To close a release collar round a fibre plug from below, this shell fastens to an upper shell without tools or loose parts. The reference is the ferrule face, x = 0, on the plug's axis. The collar rides on a sleeve of 12.2 x 6.8 mm from x = 15.8, and must draw the sleeve's rim, 10 mm wide, 7.65 mm high and 1.5 mm long, back from x = 20.6 while leaving it 2.4 mm to retreat alone. This half takes up to 15 N of the pull.

The upper shell offers two hooks at the front, ending at x = 17.4 with tops 1.0 mm below the axis. At the rear it has two barbs at x = 27.05 to 28.95, with tops 2.2 mm above the axis, standing from y = ±5.5 to ±6.05 mm. A flange 11.6 x 6.4 mm, from x = 24.5 to 25.7, and a 6.7 mm boot behind it pass inside. The space round the plug is 16 x 10 mm. Build 400,000 a year.

Hooking one end and snapping the other needs only one motion, so the shell swings shut about its front. Two noses, 0.85 mm long, lie over the upper shell's hooks. The bore widens by 0.25 mm a side at the front edge, which gives the shell room to tilt as it closes.

At the rear, two ears rise to 3.3 mm above the axis, with inner faces at y = ±5.6 mm. They spring out over the barbs, which then hold 0.45 mm deep in eyes 2.2 mm long and 1.2 mm high. The eyes' upper edges pass the barbs by 0.2 mm, so that they click in reliably.

The material is acetal, which bends that far and recovers. Sides are 0.85 mm thick and the floor 0.7 mm, round a 12.4 x 7.0 mm bore. A window from x = 20.6 to 24.6 takes the rim: its front edge pulls, and its length leaves the free run. Side slides form noses, ears and eyes in the mould.

CAD program (CadQuery, mm):

```python
"""Tab clip."""

import cadquery as cq

PLAY = 0.1  # a side, between pieces that slide
FLANGE_X = 24.5  # front of the flange inside the collar
RIM_X = 20.6
WAIST = (12.2, 6.8, 10.2)
FLANGE_END = 25.7
COLLAR_X = 15.8
COLLAR_END = 32.8
COLLAR, COLLAR_BORE = (14.1, 8.4, 11.6), tuple(size + 2 * PLAY for size in WAIST)
WINDOW_W, WINDOW_END = 10.4, FLANGE_X + PLAY
RIB_X, RIB_PITCH, RIB_DEPTH, RIBS = 18.6, 1.6, 0.28, 5
HOOK_X, HOOK_END, HOOK_Z, HOOK_BOTTOM = 16.8, 17.65, -0.9, -1.95
EAR_X, EAR_END, EAR_TOP, EAR_Y, CLIP_END = 26.1, 29.7, 3.3, 5.6, 31.75
EYE_X, EYE_END, EYE_Z, EYE_TOP = 26.9, 29.1, 1.2, 2.4


def across(x):
    """The plane across the plug at x; its own axes are y and z."""
    return cq.Workplane("YZ", origin=(x, 0, 0))


def barrel(x, size, grow=0):
    """A section at x with flats above and below, and arched sides."""
    w, h, flat = (s / 2 + grow for s in size)
    return (
        across(x)
        .moveTo(-flat, h)
        .lineTo(flat, h)
        .threePointArc((w, 0), (flat, -h))
        .lineTo(-flat, -h)
        .threePointArc((-w, 0), (-flat, h))
        .close()
    )


def collar_shell():
    """The outside of the collar, with its grip ribs and the windows in which the sleeve's rim runs."""
    w, h, flat = (s / 2 for s in COLLAR)
    shell = barrel(COLLAR_X, COLLAR).extrude(COLLAR_END - COLLAR_X)
    shell = shell.faces("<X").edges().chamfer(0.12)

    crescent = (  # a rib's step: deepest at the corner, none at the seam
        across(RIB_X)
        .moveTo(w + 0.02, -0.4)
        .threePointArc((w - 0.55, -2.5), (flat - RIB_DEPTH, -h - 0.1))
        .lineTo(w + 1, -h - 0.1)
        .lineTo(w + 1, -0.4)
        .close()
    )
    notch = cq.Solid.extrudeLinear(
        cq.Face.makeFromWires(crescent.val()), cq.Vector(0.2 - RIB_PITCH, RIB_DEPTH, 0)
    )
    for side in (notch, notch.mirror("XZ")):
        for k in range(RIBS):
            shell = shell.cut(cq.Workplane(obj=side.translate(cq.Vector(k * RIB_PITCH, 0, 0))))

    window = cq.Workplane("XY", origin=(RIM_X, 0, 0)).box(
        WINDOW_END - RIM_X, WINDOW_W, 2 * COLLAR[1], centered=(False, True, True)
    )
    return shell.cut(window)


def clip_side():
    """The clip from the side: nose, seam and ear."""
    front, low = COLLAR_X - 1, -COLLAR[1]
    # corners (x, z) or (x, z, radius)
    corners = [
        (front, low),
        (front, HOOK_BOTTOM),
        (HOOK_END, HOOK_BOTTOM, 0.4),
        (HOOK_END, HOOK_Z, 0.25),
        (HOOK_X, HOOK_Z, 0.3),
        (HOOK_X, 0, 0.5),
        (EAR_X, 0, 1.5),
        (EAR_X, EAR_TOP, 0.9),
        (EAR_END, EAR_TOP, 0.9),
        (EAR_END + 0.4, -0.3, 0.7),
        (CLIP_END, -0.7, 1),
        (CLIP_END, low),
    ]
    side = (
        cq.Workplane("XZ", origin=(0, COLLAR[0], 0))
        .polyline([c[:2] for c in corners])
        .close()
        .extrude(2 * COLLAR[0])
    )
    for x, z, radius in (c for c in corners if len(c) == 3):
        side = side.edges(cq.selectors.NearestToPointSelector((x, 0, z))).fillet(radius)

    eye = (
        cq.Workplane("XY", origin=((EYE_X + EYE_END) / 2, 0, (EYE_Z + EYE_TOP) / 2))
        .box(EYE_END - EYE_X, 3 * COLLAR[0], EYE_TOP - EYE_Z)
        .edges("|Y")
        .fillet(0.15)
    )
    return side.cut(eye)


def clip_room():
    """Open above. It widens at the mouth, so that the clip can swing shut about its noses."""
    step = FLANGE_END + PLAY
    length = COLLAR_END - step
    sections = [
        barrel(COLLAR_X, COLLAR_BORE, 0.25),
        barrel(HOOK_X, COLLAR_BORE),
        barrel(step, COLLAR_BORE),
    ]
    front = cq.Workplane(obj=cq.Solid.makeLoft([s.val() for s in sections], True))

    start = cq.Workplane("XY", origin=(step, 0, 0))
    rear = (
        barrel(step, COLLAR_BORE)
        .extrude(length)
        .intersect(start.box(length, 2 * EAR_Y, 2 * COLLAR[1], centered=(False, True, True), combine=False))
        .union(start.box(length, 2 * EAR_Y, COLLAR[1], centered=(False, True, False), combine=False))
    )
    return front.union(rear)


result = collar_shell().intersect(clip_side()).cut(clip_room())
```
